Each of a drone's four rotors needs a hub that carries two free-swinging blades on top of the motor. Datum in mm: rotor axis and the motor bell's top face.

The bell has four spokes 2.6 wide at 90°, open between them. A 1.5 shaft stands 1.1 proud, and two M1.6 threads sit at 2.75 either side of the axis, on one pair of spokes. The blades pivot 6.5 either side of the axis, on the line square to the screws. Their roots are 1.5 thick with 2.8 holes, and they swing 100° each way. A clamp plate, 1.2 thick with 2.8 holes over the pivots, stands on your part on its own block, 1.7 above it. The same screws go through everything.

Full throttle pulls each blade outward with 27 N and lifts 1 N per rotor. One design must suit both directions of turning. 400,000 a year.

Separate steel pivot pins would mean 800,000 tiny parts a year to press in, so the pins are moulded with the plate. That puts the 27 N on plastic, and I choose polycarbonate for its toughness.

Each pin is 2.6 mm across. The blade's hole needs a chamfer underneath to clear the pin's foot, which leaves only the upper 1.1 mm of the root to bear on the pin. The blade then pulls about 1.05 mm above the plate, and the bending stress at the root is 27 x 1.05 / 1.73 = 16 MPa, well within what polycarbonate stands in a smooth pin. The clamp's holes are looser than the pins, so I don't count on it for support. It keeps the blades from lifting off.

A sharp corner between pin and plate could raise the stress there two to three times, to as much as 49 MPa, and polycarbonate cracks from such corners under repeated load; a broken pin throws its blade. So each pin has a 0.3 mm radius at its foot, which keeps the rise to about 1.8 times, or 30 MPa. That is half of polycarbonate's yield stress, and the pull comes and goes with the throttle, not with each turn. I ask the blade's designer for a 0.4 mm chamfer on the underside of each hole. Without it the blade would ride 0.3 mm up the radius, where the clamp leaves it only 0.2 mm, and jam.

The plate is 1.2 mm thick and widest at the screws. A 1.66 mm bore centres it on the shaft, and the screw holes are 1.8 mm.

Two 1.3 mm pegs reach 0.9 mm down beside a pair of spokes, so the hub drops on in line with the spokes. It also fits a quarter turn out, where no threads show through the screw holes, so whoever fits it must look for the threads. One peg bears in each direction of turning, so the same hub suits every rotor.

The model, in FreeCAD:

```python
"""Propeller hub. It lies on the bell, centred by the shaft, and the blades drop onto its pins."""

import FreeCAD as App
import Part
from FreeCAD import Vector

M16_CLEAR_D = 1.8
SPOKE_W = 2.6
SHAFT_D = 1.5
PROP_HOLE_Y = 2.75
BLADE_PIVOT = 6.5
BLADE_PIN_D = 2.6
PIN_FOOT_R = 0.3  # keeps the pins from cracking at the plate; a 0.4 chamfer under the blade's hole clears it
HUB_T, HUB_GAP, CLAMP_T, HUB_END_R, HUB_BLOCK_R = 1.2, 1.7, 1.2, 2.6, 2.7
HUB_PEG_X = 4.6
HUB_PEG_D = 1.3
SIDES = (1, -1)


def prism(points, z0, z1, r):
    wire = Part.makePolygon([Vector(x, y, z0) for x, y in points + points[:1]])
    solid = Part.Face(wire).extrude(Vector(0, 0, z1 - z0))
    corners = [e for e in solid.Edges if e.BoundBox.ZLength > (z1 - z0) / 2]
    return solid.makeFillet(r, corners)


def cone(at, z0, z1, d0, d1):
    direction = Vector(0, 0, 1 if z1 > z0 else -1)
    return Part.makeCone(d0 / 2, d1 / 2, abs(z1 - z0), Vector(at[0], at[1], z0), direction)


def pin(at, z0, z1, d):
    return Part.makeCylinder(d / 2, abs(z1 - z0), Vector(at[0], at[1], min(z0, z1)))


def hub_plate(z0, z1):
    a, b = BLADE_PIVOT + HUB_END_R * 2.2, PROP_HOLE_Y + HUB_BLOCK_R * 1.3
    return prism([(a - 3.1, -1.9), (a - 3.1, 1.9), (0, b), (3.1 - a, 1.9), (3.1 - a, -1.9), (0, -b)], z0, z1, 2.4)


top = HUB_T + HUB_GAP + CLAMP_T
pins = []
holes = [pin((0, 0), 0, HUB_T, SHAFT_D + 0.16)]
for side in SIDES:
    at, key = (side * BLADE_PIVOT, 0), (side * HUB_PEG_X, (SPOKE_W + HUB_PEG_D) / 2 + 0.06)
    pins += [pin(at, HUB_T, top - 0.4, BLADE_PIN_D), cone(at, top - 0.4, top - 0.1, BLADE_PIN_D, BLADE_PIN_D - 0.6)]
    pins += [pin(key, 0, -0.6, HUB_PEG_D), cone(key, -0.6, -0.9, HUB_PEG_D, HUB_PEG_D - 0.4)]
    holes.append(pin((0, side * PROP_HOLE_Y), 0, HUB_T, M16_CLEAR_D))

hub = hub_plate(0, HUB_T).multiFuse(pins).cut(holes).removeSplitter()
rims = [e for e in hub.Edges if isinstance(e.Curve, Part.Circle) and abs(e.CenterOfMass.z - HUB_T) < 0.01]
hub = hub.makeFillet(PIN_FOOT_R, [e for e in rims if abs(e.Curve.Radius - BLADE_PIN_D / 2) < 0.01])  # feet of the pins

result = hub
Part.show(result)
```
